Design the lifting platform between a robot's scissor lift and its turntable. Origin on the turning axis, y rearward.

From below: lift pivot blocks at (±108, 59), 140 mm rails centred at (±108, −71), and guide sleeves at (±235, ±135) with 39.4 mm pilots. The sleeves must find their own place on fixed posts before they are tightened from above. Along y, each block is 96 mm long (36 mm wide) with two M10 screws 76 mm apart, and each rail (15 mm wide) has three M4 screws 60 mm apart. Each sleeve has four M6 threads on a 56 mm circle, at 45° to the axes.

On top: a slewing ring, six M8 screws on a 270 mm circle. Two 6 mm dowels at (0, ±135) stand 8 mm out of it, and their distance may scatter. The ring must mesh with a pinion whose drive hangs at (84.3, −208.6) on a 40 mm pilot and four M5 screws, 44 mm apart in x and 74 mm in y.

A camera looks up the axis. The lift's upper pins are fitted by hand after the platform is on. A guard of 358.7 mm inside radius turns round everything. The turntable's home sensor, M8 × 1, screws into the platform at (258, −92).

Load: 600 kg, 150 mm off centre. 400 a year.

Gear mesh is the exacting demand here. The dowel beside the pinion drops into a 6.04 mm hole that fixes the ring's place. The other goes into a radial slot 14 mm long, which only stops the ring from turning, so the dowels' spacing doesn't matter. Both pockets are blind, 9 mm deep, so a loose dowel can't fall into the lift.

The deck is 15 mm aluminium 6061-T6, milled from below for the 2 mm seats that locate the lift's blocks and rails, then from above for the dowel pockets. Sleeve bores are 40 mm, which leaves the 39.4 mm pilots 0.3 mm all round to settle.

The outline is 542 × 342 mm with a tab for the turn drive, well inside the guard. A 160 mm hole serves the camera, and two 70 × 150 mm windows give access to the lift's pins.

The model, in FreeCAD:

```python
"""Deck."""

import math
import FreeCAD as App
import Part
from FreeCAD import Vector


def sin(degrees):
    return math.sin(math.radians(degrees))


def cos(degrees):
    return math.cos(math.radians(degrees))


def around(radius, bearing):
    """A point in plan; the bearing runs from the front toward +x."""
    return radius * sin(bearing), -radius * cos(bearing)


def bolt_circle(d, count, start=0):
    return [(d / 2 * cos(start + 360 * k / count), d / 2 * sin(start + 360 * k / count)) for k in range(count)]


def corners(x, y, centre=(0, 0)):
    return [(centre[0] + i * x, centre[1] + j * y) for j in SIDES for i in SIDES]


SIDES = (-1, 1)
CLEAR = {3: 3.4, 4: 4.5, 5: 5.5, 6: 6.6, 8: 9, 10: 11}  # clearance holes
PLAY = 0.04  # added to the dowel's diameter for its hole and slot
LEAD_IN = 0.5
DOWEL_D = 6
DECK_T = 15
SEAT = 2
SCISSOR_X = 108
PIVOT_Y = 59
BLOCK_W = 36
BLOCK_L = 96
BLOCK_HOLE = 38
RAIL_W = 15
RAIL_L = 140
RAIL_Y = -71
RAIL_HOLES = (-60, 0, 60)
POSTS = corners(235, 135)
SLEEVE_PILOT = 40
SLEEVE_HOLES = bolt_circle(56, 4, 45)
MODULE = 2.5
RING_TEETH = 150
PINION_TEETH = 30
INNER_BOLTS = bolt_circle(270, 6)
RING_DOWELS = bolt_circle(270, 2, 90)
DOWEL_SLOT_AT, DOWEL_HOLE_AT = RING_DOWELS  # in the deck: the hole beside the pinion sets the mesh, and the radial slot only clocks the ring, whatever the dowels' distance
DOWEL_SLIP = DOWEL_D + PLAY
DOWEL_SLOT_L = 14
DOWEL_POCKET = 9
PINION_BEARING = 22
PINION_AT = around(MODULE * (RING_TEETH + PINION_TEETH) / 2, PINION_BEARING)
HOME_AT = (258, -92)
REDUCER_HOLES = corners(37, 22)
CAMERA_OPENING = 160


def holes(d, z0, z1, points=((0, 0),)):
    return [Part.makeCylinder(d / 2, z1 - z0, Vector(x, y, z0)) for x, y in points]


def mouths(d, wide, z, way, points=((0, 0),)):
    """90 degree countersinks or lead-ins, from holes of d to wide, in a face at z that looks along way (1 or -1)."""
    depth = (wide - d) / 2
    return [Part.makeCone(wide / 2, d / 2, depth, Vector(x, y, z), Vector(0, 0, -way)) for x, y in points]


def block(width, length, height, centre=(0, 0)):
    """A box centred in plan, standing on z = 0."""
    x, y = centre
    return Part.makeBox(width, length, height, Vector(x - width / 2, y - length / 2, 0))


def round_corners(shape, radius):
    return shape.makeFillet(radius, [e for e in shape.Edges if e.BoundBox.ZLength > 1])


def slot(length, width, z0, z1, centre):
    """A slot along y; the length runs between the centres of its ends."""
    x, y = centre
    r = width / 2
    low, high = y - length / 2, y + length / 2
    outline = Part.Wire([
        Part.LineSegment(Vector(x + r, low, z0), Vector(x + r, high, z0)).toShape(),
        Part.Arc(Vector(x + r, high, z0), Vector(x, high + r, z0), Vector(x - r, high, z0)).toShape(),
        Part.LineSegment(Vector(x - r, high, z0), Vector(x - r, low, z0)).toShape(),
        Part.Arc(Vector(x - r, low, z0), Vector(x, low - r, z0), Vector(x + r, low, z0)).toShape(),
    ])
    return Part.Face(outline).extrude(Vector(0, 0, z1 - z0))


def seat(width, length, centre):
    """A shallow seat that locates a block and takes its thrust, with relieved corners."""
    reliefs = holes(12, 0, SEAT, corners((width - 7) / 2, (length - 7) / 2, centre))
    return block(width + 0.1, length + 0.1, SEAT, centre).multiFuse(reliefs).removeSplitter()


def scissor_seats():
    rails = [slot(RAIL_L, RAIL_W + 0.1, 0, SEAT, (s * SCISSOR_X, RAIL_Y)) for s in SIDES]
    blocks = [seat(BLOCK_W, BLOCK_L, (s * SCISSOR_X, PIVOT_Y)) for s in SIDES]
    return rails + blocks


RAIL_TAPS = [(s * SCISSOR_X, RAIL_Y + y) for s in SIDES for y in RAIL_HOLES]
BLOCK_TAPS = corners(SCISSOR_X, BLOCK_HOLE, (0, PIVOT_Y))
TURN_TAPS = [(PINION_AT[0] + y, PINION_AT[1] + x) for x, y in REDUCER_HOLES]
SLEEVE_BOLTS = [(x + u, y + v) for x, y in POSTS for u, v in SLEEVE_HOLES]
DECK_TAPS = [(4, RAIL_TAPS), (5, TURN_TAPS), (8, INNER_BOLTS), (10, BLOCK_TAPS)]


def deck_plate():
    x, y = POSTS[-1]
    plate = block(2 * x + 72, 2 * y + 72, DECK_T)
    plate = plate.fuse(block(96, 104, DECK_T, PINION_AT)).removeSplitter()
    plate = round_corners(plate, 24)
    openings = holes(CAMERA_OPENING, 0, DECK_T)
    openings += [round_corners(block(70, 150, DECK_T, (s * 205, 0)), 20) for s in SIDES]
    return plate.cut(openings)


deck = deck_plate()
deck = deck.cut(scissor_seats())
deck = deck.cut(holes(SLEEVE_PILOT, 0, DECK_T, POSTS + [PINION_AT]))
deck = deck.cut(mouths(SLEEVE_PILOT, SLEEVE_PILOT + 2 * LEAD_IN, 0, -1, POSTS + [PINION_AT]))
for d, places in DECK_TAPS:
    deck = deck.cut(holes(d, 0, DECK_T, places))

deck = deck.cut(slot(DOWEL_SLOT_L - DOWEL_SLIP, DOWEL_SLIP, DECK_T - DOWEL_POCKET, DECK_T, DOWEL_SLOT_AT))
deck = deck.removeSplitter()
slot_rim = [
    e for e in deck.Edges
    if abs(e.CenterOfMass.z - DECK_T) < 1e-4
    and abs(e.CenterOfMass.x - DOWEL_SLOT_AT[0]) < DOWEL_SLIP
    and abs(e.CenterOfMass.y - DOWEL_SLOT_AT[1]) < DOWEL_SLOT_L / 2
]
deck = deck.makeChamfer(LEAD_IN, slot_rim)

deck = deck.cut(holes(DOWEL_SLIP, DECK_T - DOWEL_POCKET, DECK_T, [DOWEL_HOLE_AT]))  # blind like the slot, so no dowel can drop into the lift
deck = deck.cut(mouths(DOWEL_SLIP, DOWEL_SLIP + 2 * LEAD_IN, DECK_T, 1, [DOWEL_HOLE_AT]))
deck = deck.cut(holes(CLEAR[6], 0, DECK_T, SLEEVE_BOLTS))
deck = deck.cut(holes(8, 0, DECK_T, [HOME_AT]))

result = deck.removeSplitter()
Part.show(result)
```
